Each swinging blade of a robotic mower needs a pivot that the owner can undo to change the blade. z = 0 is the underside of the blade disc, with z pointing away from the disc.

- The disc holds an M4 brass insert, 6 mm long and 5 mm in diameter, flush at z = 0. The screw must seat on the insert, not on plastic alone.
- The blade is 0.6 mm thick with a hole of 6.3 mm, and must turn freely when the screw is tight.
- The blade pulls sideways with 16 N at 2,800 rpm, and for an instant with perhaps ten times that when it strikes something.
- Grass and soil rub along the outer end. A guard reaches 8 mm below the blades.
- Common hand tool; wet use.
- 60,000 a year, and spares.

Tightness and free swing have to be separate, so this is a shoulder screw. The 6 mm shoulder is 1.2 mm long and bottoms on the brass insert. The 0.6 mm blade keeps 0.6 mm of play however hard the screw is driven.

The head is 10 mm across and overlaps the blade's hole by 1.85 mm all round. It is only 2.5 mm high with a bevelled edge, so grass slides past, and it has a 3 mm hex socket.

Under the shoulder a groove of 3.1 mm diameter and 1.1 mm width lets the thread run out, so the shoulder sits flat. This is the weakest section. A strike of 160 N acts up to 0.9 mm from the seat and 2 mm from the groove's far end, so it bends the groove with at most 320 N mm, or about 110 MPa. The thread ends at 6 mm, the insert's full length.

Cold heading forms head, socket and shoulder from wire without chips, and the thread is rolled. Boron bolt steel suits both, and zinc plating protects it. The thread is then pre-coated with thread lock that a hand tool can break, because strikes and vibration could otherwise work the screw loose and throw the blade. Spares carry the same coat, and each new blade gets a new screw.

The part in OpenSCAD (millimetres):

```openscad
// Blade screw. M4, with a shoulder on which the blade swings; the shoulder's end is z = 0.

$fn = 96;

BLADE_Z = 48;
BLADE_RELIEF = [3.1, 1.1];  // diameter and width of the groove under the shoulder of each blade's screw
DISC_Z = BLADE_Z + 1.2;

eps = 0.01;

difference() {
    rotate_extrude()
        polygon([
            [0, 3.7],
            [4.6, 3.7],
            [5, 3.3],
            [5, DISC_Z - BLADE_Z],
            [3, DISC_Z - BLADE_Z],
            [3, 0],
            [BLADE_RELIEF[0] / 2, 0],
            [BLADE_RELIEF[0] / 2, -BLADE_RELIEF[1]],
            [2, -BLADE_RELIEF[1]],
            [2, -6],
            [0, -6]
        ]);

    // hexagon socket, 3 across flats
    translate([0, 0, 3.7 - 1.8])
        cylinder(r = 1.5 / cos(30), h = 1.8 + eps, $fn = 6);
}
```
